A robot's wrist hangs in a fork. A reducer in one cheek fixes its position; in the other cheek we need the holder for a light support bearing. Zero is that cheek's machined outer seat, outward positive.

The cheek is 7 mm thick there, with a 58 mm bore, a 73 mm clearance round the seat, and eight M3 threads on a 65 mm circle. The bearing is 30 × 42 × 7 mm and lies from −4 to +3. Its inner ring is pressed on the wrist, and its outer ring must be free to find its place sideways. The wrist's face turns at −9, and with it four M3 screw heads on a 47 mm circle, which reach −6. A pulley hub 16 mm across starts at +4 on the same axis. A cover's joint lies at +9, and screw heads must stay below it.

Allow 500 N radially. Dry, under a gasketed cover. 400 off per year.

What counts here is that the bearing sits true to the cheek's bore. Pilot and bearing seat are therefore turned in one chucking, 57.97 mm outside and 42 mm H6 inside, in which the outer ring still slides. They start at −5, 1 mm clear of the wrist's screw heads. The load is small: 500 / (42 × 7) = 1.7 MPa on the seat, so 6061-T6 is enough.

The reducer already fixes the wrist sideways. A second fixed bearing would fight it as the parts warm up. The seat runs to +3.5, which leaves the outer ring 0.5 mm to float. A lip 1.5 mm thick closes it, with a 38.5 mm opening that overlaps the outer ring and clears the pulley's hub.

The flange is 72 mm across and 5 mm thick. With M3 heads of 3 mm on it the stack ends at +8, under the cover's joint. Eight 3.4 mm holes match the cheek's threads.

The part in build123d (millimetres):

```python
"""Support cap. z runs outward from the wrist's centre; the cheek's outer seat, the brief's zero, is z = 41."""

import math
from dataclasses import dataclass
from build123d import *

def polar(r, angle, about=(0, 0)):
    return about[0] + r * math.cos(math.radians(angle)), about[1] + r * math.sin(math.radians(angle))


def ring(d, count, first=0, about=(0, 0)):
    return [polar(d / 2, first + 360 * k / count, about) for k in range(count)]


PITCH = {3: 0.5, 4: 0.7, 5: 0.8, 6: 1, 8: 1.25, 10: 1.5, 12: 1.75}
CLEARANCE = {3: 3.4, 4: 4.5, 5: 5.5, 6: 6.6, 8: 9, 10: 11, 12: 13.5}
HEADS = {  # across, high, key
    "ISO4762": {3: (5.5, 3, 2.5), 4: (7, 4, 3), 5: (8.5, 5, 4), 6: (10, 6, 5), 8: (13, 8, 6), 10: (16, 10, 8), 12: (18, 12, 10)},
    "ISO7380": {3: (5.7, 1.65, 2), 4: (7.6, 2.2, 2.5), 5: (9.5, 2.75, 3), 6: (10.5, 3.3, 4)},
}
CENTRE = [(0, 0)]


@dataclass
class Screws:
    """Like screws in one pattern; grip is the thickness that they clamp. Cap screws are class 12.9, zinc flake; all without a lock nut go in with thread locker."""

    d: int
    length: float
    grip: float
    spots: list
    kind: str = "ISO4762"

    @property
    def hole(self):
        return CLEARANCE[self.d]

    @property
    def sink(self):
        return math.ceil(HEADS[self.kind][self.d][0] + 1)

    @property
    def depth(self):
        return math.ceil(self.length - self.grip + 3 * PITCH[self.d] + 0.5)


LEAD_IN = 0.5
PLAY = 0.03  # off a pilot
FLOAT = 0.5  # behind an outer ring that finds its own place
CHEEK_BORE = 58
CHEEK_SEAT_Y = 41
R5_FLANGE = (72, 5)
CHEEK_SCREWS = Screws(3, 12, R5_FLANGE[1], ring(65, 8, 22.5))
SUPPORT_BEARING = (30, 42, 7)
SUPPORT_Y = 37
CAP_LIP = 38.5
DOWN = (Align.CENTER, Align.CENTER, Align.MAX)


def top(z):
    return Plane.XY.offset(z)


def on(face, spots=CENTRE, about=(0, 0), turn=0):
    """Places on a face; a spot has the piece's two other coordinates."""
    k = max(range(3), key=lambda i: abs(tuple(face.z_dir)[i]))
    points = [polar(math.hypot(*p), math.degrees(math.atan2(p[1], p[0])) + turn, about) for p in spots]
    return [Plane((*p[:k], tuple(face.origin)[k], *p[k:]), face.x_dir, face.z_dir).location for p in points]


def bore(places, d, depth, lead=0, above=0):
    """Holes from the places down, with a lead-in; above clears cast stock over them."""
    with Locations(*places if isinstance(places, list) else [places]):
        with Locations((0, 0, above)):
            Cylinder(d / 2, depth + above, align=DOWN, mode=Mode.SUBTRACT)
        if lead:
            Cone(d / 2 - lead, d / 2 + lead, 2 * lead, align=DOWN, mode=Mode.SUBTRACT)


def drill(face, screws, about=(0, 0), turn=0, depth=None, sunk=0):
    """Clearance holes from the face under the heads, which may lie sunk in the piece."""
    places = on(face, screws.spots, about, turn)
    bore(places, screws.hole, depth or screws.grip)
    if sunk:
        bore(places, screws.sink, 0, above=sunk)


def outline(points, plane=Plane.XY):
    """A face through the corners (u, v) or (u, v, radius)."""
    edges, ends = [], []
    for before, corner, after in zip(points[-1:] + points[:-1], points, points[1:] + points[:1]):
        p = Vector(*corner[:2])
        if len(corner) == 2 or not corner[2]:
            ends.append((p, p))
            continue
        a, b = (Vector(*before[:2]) - p).normalized(), (Vector(*after[:2]) - p).normalized()
        half = math.acos(a.dot(b)) / 2
        ends.append((p + a * corner[2] / math.tan(half), p + b * corner[2] / math.tan(half)))
        edges.append(Edge.make_three_point_arc(ends[-1][0], p + (a + b).normalized() * corner[2] * (1 / math.sin(half) - 1), ends[-1][1]))
    edges += [Edge.make_line(a[1], b[0]) for a, b in zip(ends, ends[1:] + ends[:1]) if (a[1] - b[0]).length > 1e-6]
    face = Face(Wire(edges))
    return plane * (face if face.normal_at().Z > 0 else -face)


def steps(outside, inside=(), edge=LEAD_IN):
    """Half the section of a turned piece from its steps (diameter, from, to), with every outer corner chamfered."""
    inside = inside or [(0, outside[0][1], outside[-1][2])]
    points = [(d / 2, z) for d, *zs in outside for z in zs] + [(d / 2, z) for d, *zs in inside for z in zs][::-1]
    broken = []
    for before, corner, after in zip(points[-1:] + points[:-1], points, points[1:] + points[:1]):
        a, b = Vector(before) - Vector(corner), Vector(after) - Vector(corner)
        size = min(edge, 0.4 * a.length, 0.4 * b.length)
        sharp = corner[0] == 0 or a.cross(b).Z >= 0 or size < 0.1
        broken += [corner] if sharp else [tuple(Vector(corner) + v.normalized() * size)[:2] for v in (a, b)]
    return outline(broken, Plane.XZ)


SUPPORT_END = SUPPORT_Y + SUPPORT_BEARING[2]

start, end = SUPPORT_Y - 1, CHEEK_SEAT_Y + R5_FLANGE[1]
with BuildPart() as cap:
    revolve(steps([(CHEEK_BORE - PLAY, start, CHEEK_SEAT_Y), (R5_FLANGE[0], CHEEK_SEAT_Y, end)], [(SUPPORT_BEARING[1], start, SUPPORT_END + FLOAT), (CAP_LIP, SUPPORT_END + FLOAT, end)]))
    drill(top(end), CHEEK_SCREWS)

result = cap.part
```
